The deck is the chassis plate of a 1 kg indoor robot. Positions are in mm: x left, y rearward, from the middle of the drive axle.

- Two gearboxes, 18.8 wide, press against the underside at x ±40.3.
- Each hangs from two brackets, 3 thick and 12.4 wide, with 17.4 heads on top of the plate. Their inboard faces are at x ±27.9 and ±49.7, centred on y −20.5.
- The upper M3 nuts on the inner brackets' inboard faces have their axes 2.45 below the plate and need a driver.
- Tyres, 66 across, have inner faces at x ±54 and outer faces at x ±79.5.
- Caster: four M3 screws, 29 × 23 apart, about y −114.
- Body: M3 at (±24.5, 21), 2.2 tapping screws at (±44.5, −118.5); its back is at y 38.
- Supply tray: M3 at (−11, 0) and (14.5, −32).
- Motor plugs, 5.9 × 4.5, pass near (±19, −68.5).
- A side push pulls an outer bracket down with 22 N.
- Reversing knocks must miss tyres and body.
- Quantity: 5 a year.

Everything here is an outline or a hole, so I laser-cut the deck from 3 mm clear acrylic with no tooling.

The inner brackets drop through closed slots and the outer ones into notches in the edge. The sides run at x ±50.5, which would leave an outer bracket only 0.8 mm of seat. Beside each notch the edge therefore steps out to 52 mm. The seat grows to 2.3 mm, or 11 mm² for both shoulders, and 22 N presses with 2 MPa. The tyre keeps 2 mm of clearance.

The upper nuts would foul the plate, so a 15 × 9 mm window opens above each and lets the driver in. Slots of 13 × 5 mm pass the motor plugs.

Behind the wheels the plate widens to about 160 mm and curves out to y 81. This bumper lies 43 mm behind the body and takes the knocks from a wall. Its rounded corners end at x ±79.8, just outside the tyres at ±79.5. On a plate 150 mm wide they would end at ±75.4, and a post or a door's edge could still hit the outer 4 mm of a tyre. A field of spare M3 holes, slots and small windows fills the rest.

CAD program (build123d, mm):

```python
"""Deck."""

import math
from build123d import *

SIDES = (1, -1)  # left, right
M3_HOLE = 3.4
TAP_HOLE = 2.6
GEARBOX_X = 40.3
GEARBOX_W = 18.8
FIX_Y = -20.5
DECK_T, DECK_HALF, DECK_NOSE, DECK_CORNER_Y = 3, 50.5, -132, -121
BUMPER_Y, BUMPER_HALF, BUMPER_KNEE, DECK_TAIL = 45.5, 81, (55, 69), 81  # the rounded corners end just outside the tyres
TAB_W = 12.4
TAB_PLAY = 0.2
TAB_SEAT_X, TAB_SEAT_L, TAB_SEAT_RUN = 52, 19, 3  # inboard of each tyre the deck reaches out under the outboard tab's head
TAB_X = (GEARBOX_X - GEARBOX_W / 2 - DECK_T, GEARBOX_X + GEARBOX_W / 2)  # the inboard face of each
NUT_WINDOW = (15, 9)  # room for a nut driver
LEAD_SLOT_AT, LEAD_SLOT = (19, -68.5), (13, 5)
SPARE_HOLE = M3_HOLE
SPARE_HOLES = [(7, 76.5), (47.5, 67.5), (59.5, 60.5), (24.5, 61), (55, 50), (43, 35.5), (41, 29.5), (34, 16), (11, 0), (34, 0),
               (14.5, -32), (46, -41), (46, -47), (46, -57), (46, -71), (38, -63), (20, -113.5), (27, -124.5), (6.5, -127)]
CENTRE_HOLES = (15, 0, -15)
TAIL_HOLE_Y, TAIL_HOLE_D, TAIL_SLOT_Y, TAIL_SLOT_L, SLOT_W = 48, 19, 67, 66, 3.5
WING_SLOT = ((38.5, 65.5), (64.5, 51))
WINDOW, WINDOW_PITCH, REAR_WINDOWS_AT, SIDE_WINDOWS_AT = (4.5, 8.5), 8, (34, 44), (40.5, -86.5)
CROSS_X, CROSS_ARMS = 22.5, ((7, 20), (14, 6.5))
SWITCH_WINDOW_Y, SWITCH_WINDOW = -29, (10, 15)
SWIVEL_Y = -114
CASTER_HOLES = (29, 23)
REAR_SCREW_AT, FRONT_SCREW_AT = (24.5, 21), (44.5, -118.5)
CUT = Mode.SUBTRACT


def both(points):
    """The points and their twins on the other side."""
    return [(s * x, *rest) for x, *rest in points for s in SIDES]


CASTER_SCREWS_AT = [(a * CASTER_HOLES[0] / 2, SWIVEL_Y + b * CASTER_HOLES[1] / 2) for a in SIDES for b in SIDES]

knee_x, knee_y = BUMPER_KNEE
with BuildPart() as deck:
    with BuildSketch() as plate:
        with BuildLine():
            ThreePointArc((-DECK_HALF, DECK_CORNER_Y), (0, DECK_NOSE), (DECK_HALF, DECK_CORNER_Y))
            tail = ThreePointArc((-knee_x, knee_y), (0, DECK_TAIL), BUMPER_KNEE)
            for s, end in zip(SIDES, (1, 0)):
                TangentArc((s * knee_x, knee_y), (s * BUMPER_HALF, BUMPER_Y), tangent=(tail % end) * s)
                Polyline((s * BUMPER_HALF, BUMPER_Y), (s * DECK_HALF, BUMPER_Y), (s * DECK_HALF, DECK_CORNER_Y))
        make_face()
        fillet(plate.vertices().group_by(Axis.Y)[0], 4)
        fillet(plate.vertices().filter_by_position(Axis.Y, BUMPER_Y - 0.1, BUMPER_Y + 0.1), 1.5)
        for s in SIDES:
            with Locations((s * DECK_HALF, FIX_Y)):
                Trapezoid(TAB_SEAT_L + 2 * TAB_SEAT_RUN, TAB_SEAT_X - DECK_HALF, math.degrees(math.atan2(TAB_SEAT_X - DECK_HALF, TAB_SEAT_RUN)),
                          rotation=-s * 90, align=(Align.CENTER, Align.MIN))
        # slots and notches for the motor tabs, windows for their upper nuts, slots for the motor leads
        with Locations(both([(x + DECK_T / 2, FIX_Y) for x in TAB_X])):
            Rectangle(DECK_T + 2 * TAB_PLAY, TAB_W + TAB_PLAY, mode=CUT)
        with Locations(both([(TAB_X[0] + 1 - NUT_WINDOW[0] / 2, FIX_Y)])):
            RectangleRounded(*NUT_WINDOW, 1, mode=CUT)
        with Locations(both([LEAD_SLOT_AT])):
            SlotOverall(*LEAD_SLOT, mode=CUT)
        with Locations([*CASTER_SCREWS_AT, *both([REAR_SCREW_AT])]):
            Circle(M3_HOLE / 2, mode=CUT)
        with Locations(both([FRONT_SCREW_AT])):
            Circle(TAP_HOLE / 2, mode=CUT)
        # the chassis' spare holes, windows and slots; the holes at (-11, 0) and (14.5, -32) take the supply tray's screws
        with Locations([*both(SPARE_HOLES), *[(0, y) for y in CENTRE_HOLES]]):
            Circle(SPARE_HOLE / 2, mode=CUT)
        with Locations((0, TAIL_HOLE_Y)):
            Circle(TAIL_HOLE_D / 2, mode=CUT)
        with Locations((0, TAIL_SLOT_Y)):
            SlotOverall(TAIL_SLOT_L, SLOT_W, mode=CUT)
        for s in SIDES:
            inner, outer = (Vector(s * x, y) for x, y in WING_SLOT)
            SlotCenterPoint((inner + outer) / 2, outer, SLOT_W, mode=CUT)
        with Locations(both([REAR_WINDOWS_AT])), GridLocations(WINDOW_PITCH, 1, 3, 1):
            RectangleRounded(*WINDOW, 0.5, mode=CUT)
        with Locations(both([SIDE_WINDOWS_AT])), GridLocations(1, WINDOW_PITCH, 1, 3):
            RectangleRounded(*WINDOW, 0.5, rotation=90, mode=CUT)
        with Locations(both([(CROSS_X, 0)])):
            for arm in CROSS_ARMS:
                RectangleRounded(*arm, 0.5, mode=CUT)
        with Locations((0, SWITCH_WINDOW_Y)):
            RectangleRounded(*SWITCH_WINDOW, 0.5, mode=CUT)
    extrude(amount=DECK_T)

result = deck.part
```
